Background: a small indoor quadcopter has hollow arms that swing aft for carrying. This piece closes the front left one from below and stands on the floor through a soft foot. Datum: rotor axis at the floor; x inboard, y forward, z up, mm.

- The arm above ends at z 12.6. It is 4.6 wide and runs inboard, 22.8° aft. Inside the pod, ribs hang 1.6 lower within a 7.3 circle. Nearer the body two tongues, 2.7 over their outsides, hang 0.8 lower. A boss with a 0.95 pilot hole is at (5.4, −2.3).
- The hinge pin is at (13.5, −4.6). A fixed shelf of 2.85 radius surrounds it.
- The motor, 6 across, ends at z 10 and is pushed down when a propeller is fitted. Two 0.55 leads go from there along the arm to the body.
- Foot plug: silicone, 2.2 across, 1.7 long, shoulder at z 3.5, load 2.5 N.
- 100,000 a year, each fitted by hand.

With the joint at z 12.6, only 2.6 mm of the motor sits inside this cup. Most of its depth is room for the leads to leave the motor's end and turn upward. Two posts in that room reach z 10 and stop the motor from being pushed down.

The limb is straight and stops 3.2 mm from the pin, so it clears the shelf through the whole swing. Its channel is 2.8 mm wide and open at the end for the leads. The same channel takes the arm's tongues with 0.05 mm each side, so the cup cannot twist round the pod. The 7.4 mm bore centres it on the ribs, and a single 1.2 mm self-tapping screw is enough to hold it.

The foot presses into a blind hole 1.9 mm across and 2.2 mm deep, which grips the soft plug without glue.

Injection moulded PP fills the 0.9 mm channel walls and survives hard landings.

The part in build123d (millimetres):

```python
"""Front left cup. Origin on the rotor axis at the floor, z up, limb drawn along -x: turn it 157.2 degrees anticlockwise, seen from above, for x inboard and y forward."""

import math
from build123d import *

WALL, ARM_WALL = 0.8, 0.9  # the frame is PP, which fills thinner walls than ABS
DRAFT = 1.0
LEAD_IN = 0.3
FINE_DRAFT = 0.6  # ribs, bores and the faces of the hinges
CLEAR_D = 1.4
COUNTERBORE_D = 2.6
COUNTERBORE_H = 1.2
BOSS_D = 2.7
ROTOR_PITCH, REAR_ROTOR_Y = 55, -29.5
ROTOR_X, FRONT_ROTOR_Y = ROTOR_PITCH / 2, REAR_ROTOR_Y + ROTOR_PITCH  # a square
HINGE_X, HINGE_Y, HINGE_Z, REAR_FOLD = 15.5, -17.3, 19.5, 90  # the rear arms fold down behind the tail
SKEW = 5.5  # both rear pins are turned the same way in plan, so that the folded legs lie side by side
PIVOT_X, PIVOT_Y, PIVOT_Z, FRONT_FOLD = 14, 20.9, 14.7, 100  # the front arms swing back against the flanks on upright pins
FRONT_DROP = 5.6
CORNERS = {"rear right": (1, -1, -1, 24), "rear left": (-1, -1, 1, -33), "front left": (-1, 1, -1, 18), "front right": (1, 1, 1, -14)}
ARM_W, ARM_UNDER, ARM_SEAM = 4.6, 3.8, 1.3  # underside and seam, below the rear pins
ELBOW_AT = 6.4  # from the pin to the crank in a rear arm
HEEL_X = (1.0, 3.1)
PIVOT_OFFSET = 1.0  # a front pin stands ahead of its arm's middle, and the leads pass behind it
KNEE_AT = 5.9
KNEE_R = 3.3
KNEE_STEP = 0.3
COLLAR, COLLAR_CROWN = [(4.62, 12.6), (5.2, 15.5), (4.75, 18.2)], (5.06, 16.9)
CUP_TIP, CUP_CHIN, CUP_BELLY, CUP_WAIST, CUP_TOP_R = (1.5, 3.5), (3.1, 4.8), (3.9, 6.9), (4.45, 8.9), 4.52
POD_BORE_R = 3.7
FLUTE_R, FLUTE_DEPTH, FLUTE_Z = 1.3, 0.25, 5.9
FOOT_SOCKET_D = 1.9
FOOT_SOCKET_L = 2.2
MOTOR_Z = 10
LOW, HIGH = (Align.CENTER, Align.CENTER, Align.MIN), (Align.CENTER, Align.CENTER, Align.MAX)


def oblong(x0, x1, y0, y1):
    return [(x0, y0), (x1, y0), (x1, y1), (x0, y1)]


def inset(points, by):
    """An anticlockwise outline moved inward, with mitred corners."""
    moved = []
    for a, b, c in zip(points[-1:] + points[:-1], points, points[1:] + points[:1]):
        m, n = [Vector(p[1] - q[1], q[0] - p[0]).normalized() for p, q in ((a, b), (b, c))]
        v = Vector(b) + (m + n) * (by / (1 + m.dot(n)))
        moved.append((v.X, v.Y))
    return moved


def prism(points, z0, z1, draft=DRAFT):
    """The outline at z0, drawn to z1 and narrowing by the draft."""
    with BuildPart() as p:
        for z, outline in ((z0, points), (z1, inset(points, abs(z1 - z0) * math.tan(math.radians(draft))))):
            with BuildSketch(Plane.XY.offset(z)):
                Polygon(*outline, align=None)
        loft(ruled=True)
    return p.part


def post(at, d, z0, z1, draft=FINE_DRAFT):
    """A round boss or core pin of diameter d at z0, narrowing toward z1."""
    with BuildPart() as p:
        with BuildSketch(Plane.XZ):
            Polygon((0, z0), (d / 2, z0), (d / 2 - abs(z1 - z0) * math.tan(math.radians(draft)), z1), (0, z1), align=None)
        revolve(axis=Axis.Z)
    return p.part.moved(Pos(*at))


def turned(points):
    """A solid of revolution about z, from its (radius, height) outline."""
    with BuildPart() as p:
        with BuildSketch(Plane.XZ):
            Polygon(*points, align=None)
        revolve(axis=Axis.Z)
    return p.part


class Layout:
    """One arm in its own frame: the pod's axis is the origin, and x runs outward along the inner limb. It is drawn right-handed."""

    def __init__(self, corner):
        side, end, spin = CORNERS[corner][:3]
        self.front, self.hand, self.marked = end > 0, -side * end, spin > 0
        if self.front:
            to_pin = Vector(PIVOT_X - ROTOR_X, FRONT_ROTOR_Y - PIVOT_Y)
            self.turn = -math.degrees(math.atan(to_pin.Y / -to_pin.X) + math.asin(PIVOT_OFFSET / to_pin.length))
        else:
            to_pin = Vector(HINGE_X - ROTOR_X, HINGE_Y - REAR_ROTOR_Y)
            self.turn = -side * SKEW
        self.pin = tuple(to_pin.rotate(Axis.Z, -self.turn))[:2]
        self.elbow = (self.pin[0] + ELBOW_AT, 0 if self.front else self.pin[1])
        self.crank = math.degrees(math.atan2(-self.elbow[0], self.elbow[1]))  # of the outer limb, from y
        self.knee = self.on_limb(KNEE_AT)
        self.level = HINGE_Z - FRONT_DROP * self.front
        self.seam, self.under = self.level - ARM_SEAM, self.level - ARM_UNDER
        self.fold = FRONT_FOLD if self.front else REAR_FOLD
        self.pod = Pos(side * ROTOR_X, FRONT_ROTOR_Y if self.front else REAR_ROTOR_Y)
        self.place = self.pod * Rot(0, 0, 180 * self.front + self.hand * self.turn)
        self.cam = Pos(*self.pin) * (FRONT_CAM if self.front else REAR_CAM)

    def on_limb(self, along, across=0.0):
        return tuple(Vector(across, along).rotate(Axis.Z, self.crank))[:2]

    def point(self, x, y, z):
        """A point of the arm, on the aircraft."""
        return (self.place * Pos(self.hand * x, y, z)).position

    def on_pin(self, along):
        """A point of the hinge's axis on the aircraft, from the knuckle's grooved face."""
        return self.point(*(self.cam * Pos(0, 0, along)).position)

    def at_root(self, shape):
        """A feature drawn about the pin, on the aircraft."""
        shape = shape.moved(Pos(*self.pin))
        return (shape if self.hand > 0 else shape.mirror(Plane.YZ)).moved(self.place)


REAR_CAM, FRONT_CAM = Plane((0, ARM_W / 2, HINGE_Z), x_dir=(0, 0, 1), z_dir=(0, 1, 0)).location, Pos(0, 0, PIVOT_Z)
ARMS = {corner: Layout(corner) for corner in CORNERS}


def arm_plan(a, half, start):
    """The outline from start, measured from the pin, round the elbow to the pod's axis."""
    mitre = half * math.tan(math.radians(90 - a.crank) / 2)
    x, (bend, y) = a.pin[0] + start, a.elbow
    return [(x, y + half), (x, y - half), (bend - mitre, y - half), a.on_limb(0, -half), a.on_limb(0, half), (bend + mitre, y + half)]


def round_pod(a, shape, angles):
    """Copies of a feature, at angles that are square to the aircraft."""
    return [shape.rotate(Axis.Z, angle - a.turn) for angle in angles]


def flutes(a):
    """Four shallow flutes that run out on the cup's taper."""
    rows = [(CUP_BELLY[0] - 0.25, FLUTE_Z), (CUP_WAIST[0] - FLUTE_DEPTH - 0.1, CUP_WAIST[1] - 0.4), (CUP_TOP_R - FLUTE_DEPTH, COLLAR[0][1])]
    with BuildPart() as p:
        for r, z in rows:
            with BuildSketch(Plane.XY.offset(z)):
                with Locations((r + FLUTE_R, 0)):
                    Circle(FLUTE_R)
        loft(ruled=True)
    return round_pod(a, p.part, range(0, 360, 90))


def collar_crown():
    """Rounds the collar's upper half."""
    with BuildPart() as p:
        with BuildSketch(Plane.XZ):
            with BuildLine():
                ThreePointArc(COLLAR[1], COLLAR_CROWN, COLLAR[2])
                Polyline(COLLAR[2], (0, COLLAR[2][1]), (0, COLLAR[1][1]), COLLAR[1])
            make_face()
        revolve(axis=Axis.Z)
    return p.part


def collar_notches(a):
    r, z = COLLAR[1]
    return round_pod(a, post((r + FLUTE_R - 0.42, 0), 2 * FLUTE_R, z + 0.05, COLLAR[2][1], -DRAFT), (0, 270) if a.front else (0, 180, 270))


corner = "front left"

a = ARMS[corner]
seam, under = a.seam, a.under
socket_top, floor, boss = CUP_TIP[1] + FOOT_SOCKET_L, CUP_CHIN[1] + 0.5, FOOT_SOCKET_D / 2 + WALL
with BuildPart() as p:
    with BuildSketch(Plane.XZ):
        with BuildLine():
            Polyline((0, seam), (0, CUP_TIP[1]), CUP_TIP, CUP_CHIN)
            ThreePointArc(CUP_CHIN, CUP_BELLY, CUP_WAIST)
            Polyline(CUP_WAIST, (CUP_TOP_R, COLLAR[0][1]), *([] if a.front else COLLAR), (0, seam))
        make_face()
    revolve(axis=Axis.Z)
    if not a.front:
        add(collar_crown())
    add(flutes(a) + ([] if a.front else collar_notches(a)), mode=Mode.SUBTRACT)
    add([prism(arm_plan(a, ARM_W / 2, HEEL_X[1] + 0.1), seam, under), post(a.knee, 2 * KNEE_R, seam, under - KNEE_STEP, 2)])
    with BuildPart(mode=Mode.SUBTRACT):  # the cable channel, which steps up over the screw's seat
        add(prism(arm_plan(a, ARM_W / 2 - ARM_WALL, 0), seam, under + ARM_WALL))
        add(post(a.knee, COUNTERBORE_D + 2 * ARM_WALL, under, under + COUNTERBORE_H + ARM_WALL), mode=Mode.SUBTRACT)
        add(post(a.knee, 2 * (KNEE_R - ARM_WALL), seam, under + COUNTERBORE_H + ARM_WALL))
        add(post(a.knee, BOSS_D - 0.1, under, seam), mode=Mode.SUBTRACT)
    with BuildPart(mode=Mode.SUBTRACT):  # the room for motor and leads, over the foot's socket, with two posts behind the brush cap
        add(turned([(0, socket_top + WALL), (boss - 0.3, socket_top + WALL), (boss, floor), (CUP_CHIN[0] - 0.7, floor), (CUP_BELLY[0] - 0.85, CUP_BELLY[1] + 0.3), (POD_BORE_R - 0.12, CUP_WAIST[1] + 0.2), (POD_BORE_R, seam), (0, seam)]))
        add([prism(oblong(boss - 0.5, 5, -0.5, 0.5), floor - 0.1, MOTOR_Z).rotate(Axis.Z, a.crank + half) for half in (0, 180)], mode=Mode.SUBTRACT)
    r = FOOT_SOCKET_D / 2
    add(turned([(0, CUP_TIP[1]), (r + 0.15, CUP_TIP[1]), (r, CUP_TIP[1] + LEAD_IN), (r, socket_top), (0, socket_top)]), mode=Mode.SUBTRACT)
    with Locations((*a.knee, under + COUNTERBORE_H)):
        Cylinder(COUNTERBORE_D / 2, 5, align=HIGH, mode=Mode.SUBTRACT)
        Cylinder(CLEAR_D / 2, ARM_UNDER, align=LOW, mode=Mode.SUBTRACT)
    if a.hand < 0:
        mirror(about=Plane.YZ, mode=Mode.REPLACE)

result = p.part
```
